A cap covers the switches on top of a valve's air cylinder, and this gasket keeps dust and splashes out of the joint below it. Everything is centred on the cylinder's axis. The cap's rim is 3 mm wide; outside it measures 75 mm across, with two flats 54 mm apart and R10 corners. It stops 1 mm above the flat cover, held there by standoffs inside. The cover is 73.5 mm across, with flats 53 mm apart. Four M4 countersunk screws sit in it on a 60 mm circle, at 45° to the flats; their countersinks are 9.2 mm wide and reach under the cap's rim, and the heads lie 0.1 mm below the cover's face. Two locating rails on the cover, 32 mm long and centred along the flats, have their outer faces 47.8 mm apart, and the gasket must pass over them. The screws that hold the cap are small M3 ones, so the joint can give little clamping force. The area stays below 80 °C and sees no vacuum or pressure. We need 400 a year and won't pay for a cutting die.

With so little clamping force, a solid rubber sheet would lift the cap before it sealed. I choose closed-cell silicone sponge, which is soft, keeps water out and stands 80 °C.

The sheet is 1.5 mm thick. In the fixed 1 mm gap it is squeezed by a third, which takes up small errors in the rim and the cover.

The gasket follows the cap's rim. Its inner edge is level with the cap's inside, 48 mm across the flats, so it drops over the rails with 0.1 mm a side and they keep it from shifting across the flats while the cap goes on. Along the flats they leave it free to slide about 7 mm either way. The fitter must centre it there by eye, with the same 0.35 mm overhang at both round ends of the cover, and look again before tightening the cap's screws. Its outer edge is set back 0.4 mm from the cap's, so that the squeezed sponge doesn't bulge out far. That leaves a band 2.6 mm wide. Where it crosses the countersinks, only 0.7 mm of flat cover is left outside them, but that strip is unbroken and the sponge is squeezed by a third on it too, so it still keeps out dust and splashes.

The outline is laser-cut from sheet, so it needs no die.

CAD program (build123d, mm):

```python
"""Cap gasket."""

from build123d import *

EDGE = 0.4
CAP_D = 75
CAP_FLATS = 54
CAP_CORNER = 10
CAP_WALL = 3
SPONGE_T = 1.5  # the cap squeezes it by a third


def flatted(diameter, flats, corner=0):
    """A circle with two flats: the section of cylinder and cap."""
    with BuildSketch() as outline:
        Circle(diameter / 2)
        Rectangle(2 * diameter, flats, mode=Mode.INTERSECT)
        if corner:
            fillet(outline.vertices().filter_by(lambda v: abs(v.Y) > 1), corner)
    return outline.sketch


def cap_outline(inset=0):
    return flatted(CAP_D - 2 * inset, CAP_FLATS - 2 * inset, CAP_CORNER - inset)


with BuildPart() as gasket:
    extrude(cap_outline(EDGE), SPONGE_T)
    extrude(cap_outline(CAP_WALL), SPONGE_T, mode=Mode.SUBTRACT)

result = gasket.part
```
